The rear wall of a screeding robot's body closes a frame 450 mm wide and 397 mm high, and must let the battery out. Heights count from the frame's underside, widths from its middle. The frame has M6 threads at (±200, 377), (±205, 45) and (±205, 211), which scatter by about a millimetre after welding. The battery, 280 mm wide, slides on a floor at 42 mm; its hold-down strap, 352 mm wide and up to 285 mm high, follows it in. A gasketed cover is screwed over the way out with M6 at ±60 and ±172, at heights of 25 and 297 mm. A stop button, an isolator and a charge socket, all with 22 mm necks, sit at 327 mm and -120, 0 and 120. The lid's foam seal presses on the wall from 399 to 407 mm. It is hosed daily; 200 a year.

This wall carries switches and seals but no frame loads, so 1.5 mm DC01 sheet is enough. It is flat, laser-cut in one go and powder-coated.

The strap sets the battery's opening, not the battery: 362 x 247 mm passes its 352 mm width and its top at 285 mm. The lower edge lies 1 mm under the floor's level, so the battery doesn't catch on it.

The sheet runs 10 mm above the frame to give the lid's foam a face to press on. Its six fixing holes are 9 mm for M6 screws with flanged heads, which gives 1.5 mm of float all round for the frame's scatter.

Eight 8.7 mm holes take clinch nuts for the cover, since 1.5 mm of sheet can't hold an M6 thread. Three holes of 22.3 mm take the switches and the socket.

The part in build123d (millimetres):

```python
"""Rear panel, its outer face on z = 0. x counts from the middle, y from the ground: the frame's underside is at y = 425."""

from build123d import *

TUBE = 40
TAIL_HALF = 225
SILL = 425
TOP = 822
TOP_MID = TOP - TUBE / 2
POST_SCREWS = (470, 636)
END_SCREW_IN = 25
SKIN = 1.5
PANEL_LOW = SILL + 1
PANEL_TOP = TOP + 10
STOP_AT, ISOLATOR_AT, CHARGE_AT = (-120, 752), (0, 752), (120, 752)  # on the rear wall
HATCH_WAY = (181, 466, 713, 2)
HATCH_SCREWS = [(x, z) for x in (-172, -60, 60, 172) for z in (450, 722)]
PANEL_HOLE = 9
CLINCH_HOLE = 8.7  # for M6 clinch nuts
Z = Vector(0, 0, 1)
DOWN = (Align.CENTER, Align.CENTER, Align.MAX)
CUT = Mode.SUBTRACT
BOTH = (1, -1)


def mirrored(half):
    """An outline that is symmetric about the y axis, from its right half."""
    return [*half, *((-c[0], *c[1:]) for c in reversed(half))]


def rounded(corners):
    """A face through corners (x, y), or (x, y, radius) where one is rounded."""
    with BuildSketch() as face:
        Polygon(*[c[:2] for c in corners], align=None)
        for x, y, radius in (c for c in corners if len(c) > 2):
            fillet(face.vertices().sort_by_distance((x, y, 0))[0], radius)
    return face.sketch


def prism(face, length, plane=Plane.XY):
    """Extrudes a face from a plane into the piece in work."""
    extrude(plane * face, amount=length, dir=plane.z_dir)


def holes(diameter, depth, places):
    """Holes that go down from places: Locations, or (x, y) on a plate of this thickness."""
    with Locations(*[p if isinstance(p, Location) else (*p, depth) for p in places]):
        Cylinder(diameter / 2, depth, align=DOWN, mode=CUT)


def end_screws(half):
    return [(s * x, z) for x, z in ((half - END_SCREW_IN, TOP_MID), *((half - TUBE / 2, z) for z in POST_SCREWS)) for s in BOTH]


def hatch_corners(half, low, high, radius):
    return mirrored([(half, low, radius), (half, high, radius)])


with BuildPart() as panel:
    prism(rounded(mirrored([(TAIL_HALF, PANEL_LOW), (TAIL_HALF, PANEL_TOP)])), SKIN)
    holes(PANEL_HOLE, SKIN, end_screws(TAIL_HALF))
    holes(22.3, SKIN, [STOP_AT, ISOLATOR_AT, CHARGE_AT])
    holes(CLINCH_HOLE, SKIN, HATCH_SCREWS)
    extrude(rounded(hatch_corners(*HATCH_WAY)), amount=SKIN, dir=Z, mode=CUT)

result = panel.part
```
